This first segment of a prosthetic finger links the knuckle to the middle joint 33 mm ahead, both bending 90° toward the palm; 200 are needed a year, for dry use. With the knuckle's axis as datum, it turns on a 3.9 mm steel pin in a slot 11.9 mm wide, round a 5 mm long coil spring of 0.5 mm wire and 3 mm mean radius with 9 mm legs, and at the far end it holds a 3 mm pin, 10.5 mm long, for the next segment's lugs, 6.4 mm wide and 3.7 mm in radius, whose 0.4 mm spring rests a 7 mm leg in it. Under those lugs a chin, also 6.4 mm wide and 2.3 mm in radius, carries the cord's next guide pin 4.3 mm ahead of the far joint and 4.25 mm below it, and swings into the fork as that joint bends. A 0.6 mm cord 0.8 mm off the middle, pulling up to 123 N, passes through on the palm side and needs a mean arm of about 7 mm at the knuckle, a rubber pad of 9 x 6 x 1.5 mm faces the palm, and the next finger is 16.4 mm away.

The cord's arm comes first. A 2 mm steel guide pin sits 7.5 mm ahead of the knuckle and 5.3 mm below it, in a chin under the lugs. Over 90° the cord then takes up 10.8 mm, a mean arm of 6.8 mm. From there a 2 mm channel leads on, wide enough that the taut cord touches steel and not nylon.

Two lugs, each 2.85 mm thick, stand either side of the spring and cradle it until the pin is in. The cord runs 0.8 mm off the middle, so of its 123 N the nearer lug takes 123 x (4.275 + 0.8) / 8.55 = 73 N, and bears with 73 / (2.85 x 3.9) = 6.6 MPa. A square shoulder above them stops the straight finger.

The body is a barrel 12.4 mm wide, which leaves 4 mm to the next finger. It narrows to a fork whose cheeks are about 1.8 mm thick and grip the far pin.

PA12 powder prints channel, cradle and spring funnels in one go. The lugs are reamed to 4.02 mm to run freely. The far cheeks are reamed too, to 2.96 mm, and the guide pin's hole to 2.02 mm: printed holes stray by 0.1 mm and more, too much for a press of 0.04 mm. The program draws all these holes at their reamed size; for printing they are made 0.3 mm smaller, as a reamer can't mend a hole that comes out wide.

CAD program (CadQuery, mm):

```python
"""Medium finger base."""

import math
import cadquery as cq

PLAY = 0.25  # beside printed faces that move or slip in
BOND = 0.1  # glue line
LEAD_IN = 0.3  # at the mouths of bores and pockets
FINGER_W = 12.4
FINGER_H = 12.8
MEDIUM_L = 33
BASE_RANGE, MIDDLE_RANGE = 90, 90
ROOT_ROWS = [(-4.5, 0.86, 0.92), (6, 0.88, 0.92), (11, 0.97, 0.98)]  # a first segment stays slim until it is clear of the knuckle
WAIST_ROWS = [(-6, 0.965, 0.97), (0, 0.855, 0.87), (4.5, 0.75, 0.8)]  # each narrows into its fork
PIN_D = 3
KNUCKLE_PIN_D = 4
PRESS, ROOM, SPARE_BEND = 0.04, 0.3, 3  # cheeks under their pin; round a lug; degrees from a joint's range to its stop
LUG_BORES = {PIN_D: 3.15, KNUCKLE_PIN_D: 4.02}  # stock reamers, 1/8 inch under size and 4 over
GUIDE_D = 2
GUIDE_PLAY = 0.02
CHIN_R = 2.3
CHIN_HALF = 5
GUIDE_HALF, GUIDE_BEYOND = 3.5, 0.2  # the pin lies within this of the middle, or within the lugs; its hole goes so much further
TENDON_D, CHANNEL_D = 0.6, 2
RETURN_SPRING = dict(wire=0.4, r=2.4, leg=7)  # 2.7 N mm a radian; 450 MPa when straight and 1150 in the fist, 0.53 of the wire's strength
KNUCKLE_SPRING = dict(wire=0.5, r=3, leg=9)  # 3.9 N mm a radian; 1040 MPa in the fist; it holds a whole digit straight
KNUCKLE = dict(bend=BASE_RANGE, pin=KNUCKLE_PIN_D, lug_r=4.5, lug_half=5.7, stop=7.5, gap=(-2.85, 2.85),
               lane=(0, 1.6), guide=(7.5, -5.3), spring=KNUCKLE_SPRING)
MIDDLE = dict(bend=MIDDLE_RANGE, pin=PIN_D, lug_r=3.7, lug_half=3.2, stop=5.3, gap=(-1.65, 1.65),
              lane=KNUCKLE["lane"], guide=(4.3, -4.25), sag=0.85, spring=RETURN_SPRING)
STOP_PROFILE = [(0, 0), (6, 0), (6, 4), (3, 6.75), (0, 6.75)]  # a first segment's square shoulder
GRIP_SEAT = 0.6
FINGER_PAD = (9, 6)
BASE_PAD_X = 1.7


def even(rows, count):
    """Rows at even steps, on curves that pass through the given ones without overshoot."""
    steps = [math.hypot(b[0] - a[0], b[1] - a[1]) for a, b in zip(rows, rows[1:])]
    rates = [[(v - u) / h for u, v in zip(a, b)] for a, b, h in zip(rows, rows[1:], steps)]
    slopes = [rates[0], *([2 * p * q / (p + q) if p * q > 0 else 0 for p, q in zip(a, b)] for a, b in zip(rates, rates[1:])), rates[-1]]
    out = []
    for i in range(count):
        s, k = i * sum(steps) / (count - 1), 0
        while k < len(steps) - 1 and s > steps[k]:
            s, k = s - steps[k], k + 1
        t, h = s / steps[k], steps[k]
        out.append([(1 + 2 * t) * (1 - t) ** 2 * a + t * (1 - t) ** 2 * h * p + t * t * (3 - 2 * t) * b + t * t * (t - 1) * h * q
                    for a, b, p, q in zip(rows[k], rows[k + 1], slopes[k], slopes[k + 1])])
    return out


def prism(profile, y0, y1):
    """A side profile (x, z) drawn out from y0 to y1."""
    return cq.Workplane("XZ", origin=(0, y0, 0)).polyline(profile).close().extrude(y0 - y1)


def digit_section(x, wide, high):
    """Round on the back, with a flat pad on the palm side."""
    w, h = wide / 2, high / 2
    half = [(0.42 * w, -h, 0.08 * w), (w, -0.48 * h, 0.42 * w), (w, 0.42 * h, 0.42 * w), (0.42 * w, h, 0.42 * w)]
    corners = half + [(-y, z, ease) for y, z, ease in reversed(half)]
    points = [cq.Vector(x, y, z) for y, z, _ in corners]
    eases = [max(ease, 0.4) for _, _, ease in corners]

    def toward(k, j):
        side = points[j] - points[k]
        return points[k] + side.normalized() * min(eases[k], 0.47 * side.Length)

    edges = []
    for k in range(len(points)):
        after = (k + 1) % len(points)
        edges.append(cq.Edge.makeBezier([toward(k, k - 1), points[k], toward(k, after)]))
        edges.append(cq.Edge.makeLine(toward(k, after), toward(after, k)))
    return cq.Wire.assembleEdges(edges)


def segment_skin(length, wide, high):
    start, end = ROOT_ROWS, [(length + x, *shares) for x, *shares in WAIST_ROWS]
    belly = ((start[-1][0] + end[0][0]) / 2, 1, 1)
    sections = [digit_section(x, wide * full, high * tall) for x, full, tall in even([*start, belly, *end], 13)]
    return cq.Workplane(obj=cq.Solid.makeLoft(sections))


def pivot_cylinder(radius, y0, y1):
    return cq.Workplane("XZ", origin=(0, y0, 0)).circle(radius).extrude(y0 - y1)


def beyond_pivot(joint, way, y0, y1):
    """The room past a pivot: a butt stop on the back, and half of the bend's wedge on the palm side."""
    back = -way * 7.5 * math.tan(math.radians((joint["bend"] + SPARE_BEND) / 2))
    return prism([(0, 0), (back, -7.5), (back, -20), (way * 15, -20), (way * 15, 12), (-way * 2.6, 12), (0, joint["stop"])], y0, y1)


def leg_slot(joint, way):
    """A funnel for one leg of the spring, which bears on its roof."""
    spring, gap = joint["spring"], joint["gap"]
    top, end = spring["r"] + spring["wire"] / 2, spring["leg"] + 0.7
    return prism([(way * 1.5, top - 2.6), (way * end, top - 1), (way * end, top), (way * 1.5, top)], gap[0] - 0.2, gap[1] + 0.2)


def chin(joint, y0, y1, grow=0.0):
    """What carries the guide pin."""
    x, z = joint["guide"]
    d = 2 * (CHIN_R + grow)
    return (
        cq.Workplane("XZ", origin=(0, y0, 0))
        .center(x / 2, z / 2)
        .slot2D(math.hypot(x, z) + d, d, math.degrees(math.atan2(z, x)))
        .extrude(y0 - y1)
    )


def fork_room(joint, y0=-12, y1=12):
    half = joint["lug_half"] + PLAY
    return (
        beyond_pivot(joint, 1, y0, y1)
        .cut(pivot_cylinder(joint["lug_r"], y0, y1))
        .union(pivot_cylinder(joint["lug_r"] + ROOM, -half, half))
        .union(chin(joint, -half, half, ROOM).rotate((0, 0, 0), (0, 1, 0), joint["bend"] + SPARE_BEND))
        .union(leg_slot(joint, -1))
        .union(pivot_cylinder((joint["pin"] - PRESS) / 2, y0, y1))
    )


def lug_room(joint):
    (x, z), half, gap, spring = joint["guide"], joint["lug_half"], joint["gap"], joint["spring"]
    top = z + GUIDE_D / 2 + TENDON_D + 0.45
    guide_half = min(half, GUIDE_HALF)
    room = beyond_pivot(joint, -1, -12, 12)
    for ys in ((-half, gap[0]), (gap[1], half)):
        room = room.cut(pivot_cylinder(joint["lug_r"], *ys)).cut(chin(joint, *ys))
    room = room.cut(pivot_cylinder(CHIN_R, *gap).translate((x, 0, z)))
    for ys in ((half, 12), (-12, -half)):
        room = room.union(pivot_cylinder(joint["lug_r"] + ROOM, *ys))
    return (
        room.union(pivot_cylinder(spring["r"] + 1.6 * spring["wire"], *gap))  # cradles the coil until the pin is in
        .union(leg_slot(joint, 1))
        .union(prism([(-6, -12), (x + 1.4, -12), (x + 1.4, z), (x + 2.6, z), (x + 2.6, top), (-6, top)], *joint["lane"]))
        .union(pivot_cylinder(LUG_BORES[joint["pin"]] / 2, -12, 12))
        .union(pivot_cylinder((GUIDE_D + GUIDE_PLAY) / 2, -guide_half - GUIDE_BEYOND, 12).translate((x, 0, z)))
    )


def channel(start, end, d=CHANNEL_D):
    way = end - start
    return cq.Workplane(cq.Plane(origin=start, normal=way)).circle(d / 2).extrude(way.Length)


def over_guide(joint, ahead=0.0):
    """The tendon's middle as it leaves a guide pin."""
    x, z = joint["guide"]
    return cq.Vector(x + ahead, sum(joint["lane"]) / 2, z + (GUIDE_D + TENDON_D) / 2)


def under_pivot(joint):
    """The tendon's middle as it passes the pivot of a straight joint."""
    return cq.Vector(0, sum(joint["lane"]) / 2, over_guide(joint).z)


def segment(length, wide, high, first, second, pad_x):
    """A segment with the lugs of one joint behind, and the fork of the next in front."""
    half = first["lug_half"]
    reach = min(half, CHIN_HALF)
    part = (
        segment_skin(length, wide, high)
        .union(chin(first, -reach, reach))
        .union(prism(STOP_PROFILE, -half, half))
        .union(pivot_cylinder(first["lug_r"], -half, half))
        .cut(lug_room(first))
        .cut(fork_room(second).translate((length, 0, 0)))
    )
    mouth = cq.Solid.makeCone(
        PIN_D / 2 - LEAD_IN,
        PIN_D / 2 + 2 * LEAD_IN,
        3 * LEAD_IN,
        cq.Vector(length, wide / 2 * WAIST_ROWS[1][1] - 2 * LEAD_IN, 0),
        cq.Vector(0, 1, 0),
    )
    pad_seat = (
        cq.Workplane("XY", origin=(length / 2 + pad_x, 0, GRIP_SEAT - high / 2))
        .rect(FINGER_PAD[0] + 2 * BOND, wide)
        .extrude(-3)
    )
    return (
        part.cut(cq.Workplane(obj=mouth))
        .cut(channel(over_guide(first, 2.2), under_pivot(second) + cq.Vector(length, 0, -second["sag"])))  # the taut tendon touches steel only
        .cut(pad_seat)
    )


result = segment(MEDIUM_L, FINGER_W, FINGER_H, KNUCKLE, MIDDLE, BASE_PAD_X)
```
